One a year: the housing for a robot's AA cell, which also carries its eyes. Datum: middle of the lower front edge. The underside climbs 13 degrees rearward; u runs along it, w square to it.

- Cell: LR6, at most 14.5 × 50.5, negative end forward, changed by hand.
- Contacts: eyelets with 3.02 seats 1.6 long, 0.1 proud outside; inner heads 5 × 0.4, then a 3.7 spring in front and a 0.8 spigot behind.
- Supports: 2.2 countersunk screws at u 9, x 0 and u 50, x ±3.3.
- Steel saddle over the cell: 17.1 inside; leg windows 6.4 × 3, centred at u 23.5, lower edge w 6.5.
- Eyes, looking level: LED flanges 5.8 × 1, backs 9 ahead and 16.5 above, x ±8.4; cup stems 8.4 in front. A finger pushes 15 N, frontal or sideways, 8.5 ahead of the flange's back.
- A 0.8 lead goes from the front contact to the left flank.

An open trough with two arms does it, printed in ABS on its floor. The price is support under arms and barbs, and layers that cross the rising arms at a slant.

The bay is 14.8 wide for the largest cell, and the length adds up to 58.6 with a usual cell of 50.3; the spring gives way for 50.5. The side walls drop to 10.5 between the ends, so fingers reach the cell. The rear contact's head is sunk under a 20 degree ramp that leads the cell's nub down to it. Screw heads lie 0.3 below the floor, clear of the cell. Barbs standing out 0.8, square underneath, hold the saddle.

Each eye gets a socket two thirds round the stem; the gap lets the LED's leads out. Its arm is 3.6 wide. At the root, 15 N × 14.5 mm gives about 18 MPa. A 1.5 radius there and 3.5 gussets in the bay's front corners carry that into the box. The socket grips only 2 mm of stem, so it needs a push test.

The model, in FreeCAD:

```python
"""Cell holder. The bay takes one IEC LR6 (AA) cell, negative end to the face."""

from math import radians, tan
import FreeCAD as App
import Part
from FreeCAD import Vector

tapper_clear = 2.4
seat_d, seat_land = 4.1, 0.15  # its countersink
cell_d, cell_l = 14.3, 50.3  # IEC LR6, size AA
led_flange = 5.8
led_flange_t = 1
play, lead_in = 0.2, 0.3  # between printed pieces; chamfer of their seats
step_top = 16.3
mount_x = 3.3
slope = 13
holder_y = -2
holder_at = App.Placement(Vector(0, holder_y, step_top), App.Rotation(Vector(1, 0, 0), slope))
holder_w, holder_h, holder_end, holder_side, holder_floor, holder_rim, holder_slant = 17, 16, 1.5, 1.1, 2.3, 10.5, 5
cell_w = holder_floor + cell_d / 2
eyelet_seat = 3
eyelet_head = 5
eyelet_head_t = 0.4
spigot_l = 0.8
spring_fitted = 3.7
plus_pad, plus_ramp = 1, 20  # the rear wall is thicker round the contact, and a ramp leads the cell's nub down to it
cell_u = holder_end + eyelet_head_t + spring_fitted
holder_l = cell_u + cell_l + spigot_l + eyelet_head_t + holder_end
saddle_u = 10
saddle_l = 27
barb_w = 6.9
barb_h = 2.4
barb_l = 6
barb_out = 0.8
barb_land = 0.6
front_screw_u, rear_screw_u, holder_screw_sink = 9, 50, 0.3
wire_slot_u, wire_slot_w, wire_slot = 6, 4, (5.4, 3)
wire_hole_d = 1.6  # through the face, below the front contact
eye_x, eye_y, eye_z = 8.4, -11, 32.8  # the back of each LED's flange
cup_l = 7.5
cup_stem_d = 8.4
cradle_x, cradle_d, cradle_y, cradle_jaw_z, glue_gap = 9, 11, (-14, -9.5), 34.6, 0.1  # behind each cup, takes the knock of a wall
arm_x, arm_foot, arm_top, arm_knee_y, arm_root_r, gusset = 12.6, 29.8, 35.3, -5, 1.5, 3.5  # from the cradle to the holder's corner
UP, LEFT, RIGHT, FRONT, REAR = Vector(0, 0, 1), Vector(-1, 0, 0), Vector(1, 0, 0), Vector(0, -1, 0), Vector(0, 1, 0)


def outline(points):
    """A closed polygon."""
    return Part.Face(Part.makePolygon(points + [points[0]]))


def across(x, points):
    """The points of a side view at x; their coordinates are y and z."""
    return [Vector(x, y, z) for y, z in points]


def block(xs, ys, zs):
    """A square pocket, or a pad, between pairs of limits."""
    return Part.makeBox(xs[1] - xs[0], ys[1] - ys[0], zs[1] - zs[0], Vector(xs[0], ys[0], zs[0]))


def bore(at, along, d, depth):
    """A round pocket, or a boss, from a point along a direction."""
    return Part.makeCylinder(d / 2, depth, Vector(*at), along)


def mouth(at, along, d, size=lead_in):
    """The lead-in chamfer of a bore that starts at a point."""
    cone = Part.makeCone(d / 2 + size, d / 2 - size, 2 * size, Vector(*at), along)
    return cone.rotated(Vector(*at), along, 180)


def screw_seat(at, depth, sunk):
    """Clearance hole and 90 degree seat, downwards, for an ISO 7050 screw whose head's top lies at a point."""
    r, head = tapper_clear / 2, seat_d / 2
    section = [(0, -sunk), (head, -sunk), (head, seat_land), (r, seat_land + head - r), (r, depth), (0, depth)]
    seat = outline([Vector(x, 0, -z) for x, z in section]).revolve(Vector(0, 0, 0), UP, 360)
    return seat.translated(Vector(*at))


def in_holder(x, u, w):
    return holder_at.multVec(Vector(x, u, w))


def eye_cradle():
    """The right one, where it stands on the robot, whose origin lies 2 behind the brief's datum and 16.3 below it: a socket that reaches two thirds round the cup's stem, on an arm; the LED's leads pass its gap."""
    corner = [(0, holder_h), (holder_end, holder_h), (holder_end + holder_slant, holder_rim), (0, holder_rim)]
    root = [(p.y, p.z) for p in (in_holder(0, u, w) for u, w in corner)]
    cradle = bore((eye_x, cradle_y[0], eye_z), REAR, cradle_d, cradle_y[1] - cradle_y[0])
    cradle = cradle.cut(block((0, cradle_x), cradle_y, (0, cradle_jaw_z)))
    arm = [(eye_y, arm_foot), (eye_y, arm_top), (cradle_y[1], arm_top), *root[1:], (cradle_y[1], arm_foot)]
    cradle = cradle.fuse(outline(across(cradle_x, arm)).extrude(RIGHT * (arm_x - cradle_x))).removeSplitter()
    # The arm keeps its width up to the holder's face, and runs out along the flank
    taper = [Vector(arm_x, arm_knee_y, 0), Vector(arm_x, root[2][0], 0), Vector(cradle_x, root[2][0], 0)]
    cradle = cradle.cut(outline(taper).extrude(UP * arm_top))
    foot = outline(across(cradle_x, root)).extrude(LEFT * (cradle_x - holder_w / 2 + holder_side))
    cradle = cradle.fuse(foot).removeSplitter()
    inside = in_holder(cradle_x, 0, (holder_rim + holder_h) / 2)
    edge = min(cradle.Edges, key=lambda e: e.CenterOfMass.distanceToPoint(inside))
    cradle = cradle.makeFillet(arm_root_r, [edge])
    cradle = cradle.cut(bore((eye_x, eye_y, eye_z), FRONT, led_flange + 2 * glue_gap, cup_l))
    cradle = cradle.cut(bore((eye_x, eye_y - led_flange_t, eye_z), FRONT, cup_stem_d + 2 * glue_gap, cup_l))
    cradle = cradle.cut(mouth((eye_x, cradle_y[0], eye_z), REAR, cup_stem_d + 2 * glue_gap))
    return cradle.removeSplitter()


holder_screws = [(0, front_screw_u), (-mount_x, rear_screw_u), (mount_x, rear_screw_u)]

outer, inner = holder_w / 2, holder_w / 2 - holder_side
bay_end, head_room = holder_l - holder_end - plus_pad, eyelet_head + 2 * play
cradle = eye_cradle()
cradles = [c.transformed(holder_at.inverse().toMatrix()) for c in (cradle, cradle.mirror(Vector(0, 0, 0), RIGHT))]

holder = block((-outer, outer), (0, holder_l), (0, holder_h))
top_edges = [e for e in holder.Edges if abs(e.CenterOfMass.z - holder_h) < 0.01 and e.BoundBox.YLength > holder_l - 0.01]
holder = holder.makeFillet(2, top_edges)
side = [(inner - gusset, holder_end), (inner, holder_end + gusset), (inner, bay_end)]
bay = [Vector(x, u, holder_floor) for x, u in side + [(-x, u) for x, u in reversed(side)]]
holder = holder.cut(outline(bay).extrude(UP * holder_h))
rim = [(holder_end, holder_h), (holder_end + holder_slant, holder_rim), (holder_l - holder_end - holder_slant, holder_rim), (holder_l - holder_end, holder_h)]
holder = holder.cut(outline(across(-outer, rim)).extrude(RIGHT * holder_w))
# The plus contact's head is sunk under the foot of the ramp
ramp_w = cell_w + head_room / 2 + play
ramp = [(bay_end, ramp_w), (bay_end + (holder_h - ramp_w) * tan(radians(plus_ramp)), holder_h), (bay_end, holder_h)]
holder = holder.cut(outline(across(-inner, ramp)).extrude(RIGHT * (2 * inner)))
holder = holder.cut(bore((0, bay_end, cell_w), REAR, head_room, plus_pad))
# A barb on each side catches the saddle; its underside is square, so that a falling cell cannot wedge the legs open
barb = [(outer, barb_w), (outer + barb_out, barb_w), (outer + barb_out, barb_w + barb_land), (outer, barb_w + barb_h)]
barb_u = saddle_u + saddle_l / 2 - barb_l / 2
for hand in (-1, 1):
    holder = holder.fuse(outline([Vector(hand * x, barb_u, w) for x, w in barb]).extrude(REAR * barb_l))
holder = holder.removeSplitter()
holder = holder.fuse(cradles).removeSplitter()
holder = holder.cut(bore((0, 0, cell_w), REAR, eyelet_seat, holder_l))
# The negative lead goes in through the face and out through the left flank
holder = holder.cut(bore((0, 0, wire_slot_w), REAR, wire_hole_d, holder_end))
slot_r = wire_slot[1] / 2
u0, u1 = wire_slot_u - wire_slot[0] / 2 + slot_r, wire_slot_u + wire_slot[0] / 2 - slot_r
w0, w1 = wire_slot_w - slot_r, wire_slot_w + slot_r
a, b, c, d, e, f = across(-outer, [(u0, w0), (u1, w0), (u1 + slot_r, wire_slot_w), (u1, w1), (u0, w1), (u0 - slot_r, wire_slot_w)])
slot = Part.Wire([
    Part.LineSegment(a, b).toShape(),
    Part.Arc(b, c, d).toShape(),
    Part.LineSegment(d, e).toShape(),
    Part.Arc(e, f, a).toShape(),
])
holder = holder.cut(Part.Face(slot).extrude(RIGHT * outer))
for x, u in holder_screws:
    holder = holder.cut(screw_seat((x, u, holder_floor - holder_screw_sink), holder_floor, holder_screw_sink + 0.1))

result = holder.removeSplitter()
Part.show(result)
```
